Small steel rollers in a pump turn on fixed 3 mm ground pins, and this bearing goes into both ends of each, 16,000 a year. The roller is 14.4 mm long with a 5 mm bore and, at each end, a recess 6.3 mm wide and 0.6 mm deep; it runs between two aluminium discs 15.2 mm apart and must not rub on them. Each bearing carries up to 8.5 N at about 430 rpm, can't be oiled in service, and is wiped with 70% ethanol.

Sixteen thousand a year pays for a small mould, and acetal runs dry on ground steel. The load is light: 8.5 N over 3 x 4.8 mm is 0.6 MPa.

The sleeve is 5.1 mm across, 0.1 mm over the bore, so it holds by its own press. Pressing closes the inside by about as much, so I mould it at 3.25 mm, and some 0.15 mm of play remains on the pin. The sleeve's end tapers by 0.2 mm over 0.5 mm to start it in the bore.

A lip 5.9 mm across and 0.8 mm thick sits in the recess and stands 0.2 mm out of it. It is the thrust washer, and with one at each end the roller keeps 0.4 mm of float. Behind its taper the sleeve is 0.9 mm thick, close to the lip's 0.8 mm, so the mould fills evenly.

CAD program (CadQuery, mm):

```python
"""Bush. Pressed in, its bore closes by about 0.1; the lip is the thrust washer."""

import cadquery as cq

SMALL_BREAK = 0.2
BUSH_D, BUSH_BORE, BUSH_L, BUSH_LEAD, LIP_D, LIP_T = 5.1, 3.25, 4, 0.5, 5.9, 0.8

result = (
    cq.Workplane("XZ")
    .polyline([
        (BUSH_BORE / 2, -LIP_T),
        (LIP_D / 2, -LIP_T),
        (LIP_D / 2, 0),
        (BUSH_D / 2, 0),
        (BUSH_D / 2, BUSH_L - BUSH_LEAD),
        (BUSH_D / 2 - SMALL_BREAK, BUSH_L),
        (BUSH_BORE / 2, BUSH_L),
    ])
    .close()
    .revolve(360, (0, 0, 0), (0, 1, 0))
)
```
